We need the lower half of a clamp that holds a drone's fixed arm, a carbon tube 16 mm in outside diameter, between two centre plates. Take the tube's axis as datum. The bottom plate's inner face lies 10 mm below it and has two 2.7 mm holes, 16 mm either side of the axis. The upper clamp half brings two M2.5 screws, 10.8 mm either side, whose tips reach 8.8 mm below the axis. Closing them must squeeze the tube before the halves meet.

Two clamps hold each arm, 41 and 96 mm from the aircraft's centre, and the rotor lifts with 21 N at 420 mm. The worst force on this half is 125 N downward. Stay within 28 mm either side of the axis, where folded arms pass, and within 16 mm along the tube. At the inner clamp the room is less: 38 mm from the aircraft's centre, the battery tray's screws have their heads on the bottom plate, 5.7 mm across and 22 mm either side of the axis, so the piece must end within 19.15 mm. Use is outdoors in dry weather. We need 1,200 a year.

The piece must seat on the plate, grip the tube and take 125 N. Over the tube's 16 mm width and the clamp's 7 mm length that is only 1.1 MPa, so threads and walls set the size, not strength.

I mill it from 6061-T6, which holds M2.5 threads without inserts. Everything but the threads is one profile through the 7 mm thickness.

- The block is 38 mm wide, which leaves 1.75 mm outside the outer threads. It clears the tray screws' heads by only 0.15 mm a side, so centre the inner clamp in the play of its plate holes before tightening.
- The tube's half bore leaves 2 mm of metal below it, backed by the plate.
- The top face stops 0.2 mm short of the tube's axis. With the same on the upper half, a 0.4 mm gap remains, so the screws load the tube and not the joint.
- All four holes are M2.5 threads, right through. The inner pair pulls the halves together. The outer pair takes screws from below the plate, so the clamp stays in place when the tube is released.

The model, in CadQuery:

```python
"""Lower clamp, drawn upside down: the tube's axis is the x axis, and the face that seats on the bottom plate is at z = 10."""

import cadquery as cq

TUBE_D = 16
GAP = 20
CLAMP_W = 38
CLAMP_T = 7
CLAMP_SCREW, CLAMP_FIXING = 10.8, 16
CLAMP_GAP = 0.4

CLAMP_SCREWS, CLAMP_FIXINGS = ([(0, -y), (0, y)] for y in (CLAMP_SCREW, CLAMP_FIXING))

tube = cq.Workplane("YZ").circle(TUBE_D / 2).extrude(CLAMP_T, both=True)

result = (
    cq.Workplane("XY", origin=(0, 0, CLAMP_GAP / 2))
    .box(CLAMP_T, CLAMP_W, (GAP - CLAMP_GAP) / 2, centered=(True, True, False))
    .cut(tube)
    .faces(">Z")
    .workplane(origin=(0, 0, GAP / 2))
    .pushPoints(CLAMP_FIXINGS + CLAMP_SCREWS)
    .hole(2.5)
)
```
